This cover closes the rear two thirds of a vehicle's frame. A fitter may stand on it.

Datum: the vehicle's middle on the frame's top face, x to the rear, y sideways. The upper face lies at 85 mm. Twelve M5 posts, 82 mm high, stand at y = ±400 and ±960 for x = -200, at y = ±520 for x = 90, 375 and 600, and at (615, ±930). Front covers end at x = -302. Skirts stand at x = 775 and y = ±1,082. A scanner at (722, -1,020) needs a free corner. Its roof is held on the cover by two M4 screws, at (622.5, -972.6) and (649.0, -937.4).

Parts that rise through it move 50 mm each way in y:
- guide blocks, 86 mm wide: x = -120, y = ±(610 to 930), and x = 680, y = ±(640 to 780)
- motors, 80 mm square: (250, ±920), with plugs 16 mm further back
- column cables, 80 mm wide: x = 555, y = ±(805 to 925)

A fixed sideways drive fills x = -56 to 25, y = 235 to 725.

A platform slides 8 mm above the cover and hides the openings for all these parts. Round each motor a shutter helps it: it slides on the cover, guided by M4 screws at (190, ±960) and (326, ±880).

Battery and electrics need an opening of x = 49 to 721, y = ±481. Drive units lift out past the front edge, at y = ±(680 to 1,020). Separate lids on posts of their own close these openings. 60 a year.

I fold it from one 3 mm S355 sheet. The five outer edges are turned down 81 mm. They stiffen the rim for a fitter's weight and close the side to 4 mm above the frame. The outline stops at x = 755 and y = ±1,045, inside the skirts, and a large slanted corner leaves the scanner free.

The front edge is turned down 40 mm, except in its notches, and a 40 x 5 mm bar is welded on edge under the sheet at x = 40, from y = -540 to 540. Without them, the strip between the front edge and the battery opening would not carry a fitter once the platform's beam is off: 1,000 N midway between the posts at y = ±400 would give about 380 MPa, over the steel's 355, and 65 mm of sag. With them, either edge of the strip bears that load alone. The front one, with 40 mm of sheet, has a section modulus of 1,240 mm³, and 1,000 N x 800 mm / 4 bends it to about 160 MPa. The bar has 1,333 mm³ and spans the 1,040 mm between the posts at y = ±520, which makes 195 MPa.

Each opening is the moving part plus its 50 mm and about 5 mm of air. The front guide blocks get 96 x 430 mm, the rear ones 96 x 250, and the motors 106 x 190. Further slots pass the column cables and the sideways drive.

Two notches in the front edge, 59 mm deep, let the drive units out. The battery opening is cut at full size. Twelve 5.5 mm holes meet the posts. Two of 4.5 mm take the screws of the scanner's roof, and four M4 threads those of the shutters. Brushing breaks the long edges by 0.3 mm, because hands reach through these openings.

The part in CadQuery (millimetres):

```python
"""Rear deck. Its upper face is z = 0, 85 mm above the frame's top face."""

import math
import cadquery as cq


def both(size, middle=0):
    return (middle - size, middle + size)


def grid(xs, ys):
    return [(x, y) for x in xs for y in ys]


def row(pitch, count, middle=0):
    return [middle + pitch * (k - (count - 1) / 2) for k in range(count)]


def each_side(points):
    """The points of the far side, and their twins on the near side."""
    return [*points, *((x, -y) for x, y in points)]


CLEAR = {3: 3.4, 4: 4.5, 5: 5.5, 6: 6.6, 8: 9, 10: 11, 12: 13.5, 16: 17.5, 20: 22}  # ISO 273 medium
SHEET_BREAK = 0.3
CORNER_AT = (722, 1020)  # axis of the upper scanners
DECK_X = 755
DECK_Y = 1045
DECK_H = 81
DECK_RIB = 40  # the front edge is turned down less
DECK_BAR_X, DECK_BAR = 40, (5, 40, 1080)  # stiffens the sheet in front of the battery opening: thick, high, long
DECK_T = 3
DECK_CORNER = 85
DECK_NOTCH = (587, 820)
DECK_SEAM_X = -301
HATCH = (335, 960)
HATCH_X = row(335, 2, 385)
DECK_PILLARS = each_side([(-200, 400), (-200, 960), (90, 520), (375, 520), (600, 520), (615, 930)])
STRIP_W, STRIP_Y = 58, (680, 1020)
SHIFT_SLOT = (-62, 28, 228, 730)  # in the deck, for the shift drive
ROOF_TURN = 37
ROOF_HOLES = grid((-108,), both(22))
SHIFT = 50
SHIFT_RAILS = {"Shift": (-120, 770, 460, both(90)), "Rear shift": (680, 710, 260, (0,))}
COLUMN_AT = (50, 780)
FOOT_CABLE = (505, 125)
TRUNK_MOVING = (COLUMN_AT[0] + FOOT_CABLE[0], 815)
SCREW_AT = (200, 140)
LIFT_AXIS, MOTOR_SLOT = (COLUMN_AT[0] + SCREW_AT[0], COLUMN_AT[1] + SCREW_AT[1]), (-45, 61)  # the lift motor's slot in the deck, in x from its axis
MOTOR_SLOT_END = 80 / 2 + SHIFT + 5  # in y: the motor has room to run on as far as the shift's buffers give
SHUTTER_BARS = (30, 34)
SHUTTER_GUIDES = [(MOTOR_SLOT[0] - SHUTTER_BARS[0] / 2, 40), (MOTOR_SLOT[1] + SHUTTER_BARS[0] / 2, -40)]


def moved(points, x, y):
    return [(a + x, b + y) for a, b in points]


def meet(a, b, c, distance):
    """Where the lines a-b and b-c cross, once they are moved to their left by distance."""
    a, b, c = cq.Vector(*a), cq.Vector(*b), cq.Vector(*c)
    u, v = (b - a).normalized(), (c - b).normalized()
    along = distance * (u.dot(v) - 1) / u.cross(v).z
    return b + cq.Vector(-u.y, u.x) * distance + u * along


def tray(corners, legs, t):
    """A sheet with its outer skin on z = 0 (corners anticlockwise) and square flanges downward; legs: one for each edge. Inner radius t."""
    count, outer = len(corners), 2 * t
    flat = [meet(corners[k - 1], corners[k], corners[(k + 1) % count], outer) for k in range(count)]
    sheet = cq.Workplane("XY").polyline(flat).close().extrude(-t)
    ways = [(flat[(k + 1) % count] - flat[k]).normalized() for k in range(count)]
    relief = 1.5 * t  # corner reliefs
    s = math.sqrt(0.5)
    for k, leg in enumerate(legs):
        following = (k + 1) % count
        outward, length = ways[k].cross(cq.Vector(0, 0, 1)), (flat[following] - flat[k]).Length
        bend = (
            cq.Workplane(cq.Plane(flat[k] + ways[k] * relief, outward, ways[k]))
            .moveTo(0, 0)
            .threePointArc((outer * s, outer - outer * s), (outer, outer))
            .lineTo(t, outer)
            .threePointArc((t * s, outer - t * s), (0, t))
            .close()
            .extrude(length - 2 * relief)
        )
        # Neighbouring flanges run on past their bends and close the corner to 0.4.
        before, after = (t * math.tan(ways[k].getAngle(ways[j]) / 2) - 0.3 for j in (k - 1, following))
        wall = (
            cq.Workplane(cq.Plane(flat[k] - ways[k] * before, outward, ways[k]))
            .moveTo(t, outer)
            .rect(t, leg - outer, centered=False)
            .extrude(length + before + after)
        )
        sheet = sheet.union(bend).union(wall)
    return sheet


def opening(x0, x1, y0, y1, r):
    return (
        cq.Workplane("XY", origin=((x0 + x1) / 2, (y0 + y1) / 2, 0))
        .rect(abs(x1 - x0), abs(y1 - y0))
        .extrude(-DECK_H)  # so deep that the notches part the turned-down front edge too
        .edges("|Z")
        .fillet(r)
    )


def break_edges(sheet, t):
    """Breaks both edges of a sheet's outline and openings, but for small round holes under a screw, lock or button."""
    smooth = sheet.faces("%CYLINDER").edges("%LINE").vals()
    return (
        sheet.edges("%LINE")
        .filter(lambda e: abs(e.Length() - t) > 0.01 and not any(e.isSame(other) for other in smooth))
        .chamfer(SHEET_BREAK)
    )


def roof_screws():
    place = cq.Location((CORNER_AT[0], -CORNER_AT[1], 0)) * cq.Location((0, 0, 0), (0, 0, 1), -ROOF_TURN)
    return [(place * cq.Location((x, y, 0))).toTuple()[0] for x, y in ROOF_HOLES]


x = DECK_SEAM_X + 1
corners = [(x, -DECK_Y), (DECK_NOTCH[0], -DECK_Y), (DECK_X, -DECK_NOTCH[1]), (DECK_X, DECK_Y - DECK_CORNER), (DECK_X - DECK_CORNER, DECK_Y), (x, DECK_Y)]
deck = tray(corners, (*[DECK_H] * 5, DECK_RIB), DECK_T)
deck = deck.pushPoints(DECK_PILLARS).hole(CLEAR[5], DECK_T)
deck = deck.pushPoints(roof_screws()).hole(CLEAR[4], DECK_T)

# all openings, and the shutters' M4 threads
for side in (1, -1):
    for rail_x, rail_y, _, blocks in SHIFT_RAILS.values():
        deck = deck.cut(opening(*both(48, rail_x), *both(max(blocks) + 75 + SHIFT, side * rail_y), 5))
    deck = deck.cut(opening(*(LIFT_AXIS[0] + edge for edge in MOTOR_SLOT), *both(MOTOR_SLOT_END, side * LIFT_AXIS[1]), 4))
    deck = deck.cut(opening(*both(43, TRUNK_MOVING[0]), side * (TRUNK_MOVING[1] - 15 - SHIFT), side * (COLUMN_AT[1] + FOOT_CABLE[1] + 25 + SHIFT), 10))
    deck = deck.cut(opening(*both(STRIP_W + 1, x), side * (STRIP_Y[0] - 1), side * (STRIP_Y[1] + 1), 2))
deck = deck.pushPoints(each_side(moved(SHUTTER_GUIDES, *LIFT_AXIS))).hole(4, DECK_T)
deck = deck.cut(opening(*SHIFT_SLOT, 5))
deck = deck.cut(opening(*both(HATCH[0] + 1, sum(HATCH_X) / 2), *both(HATCH[1] / 2 + 1), 1))
deck = break_edges(deck, DECK_T)

# welded on edge under the sheet
thick, high, long = DECK_BAR
bar = (
    cq.Workplane("XY")
    .box(thick, long, high)
    .faces("<Z")
    .edges("|Y")
    .chamfer(SHEET_BREAK)
    .translate((DECK_BAR_X, 0, -DECK_T - high / 2))
)

result = deck.union(bar)
```
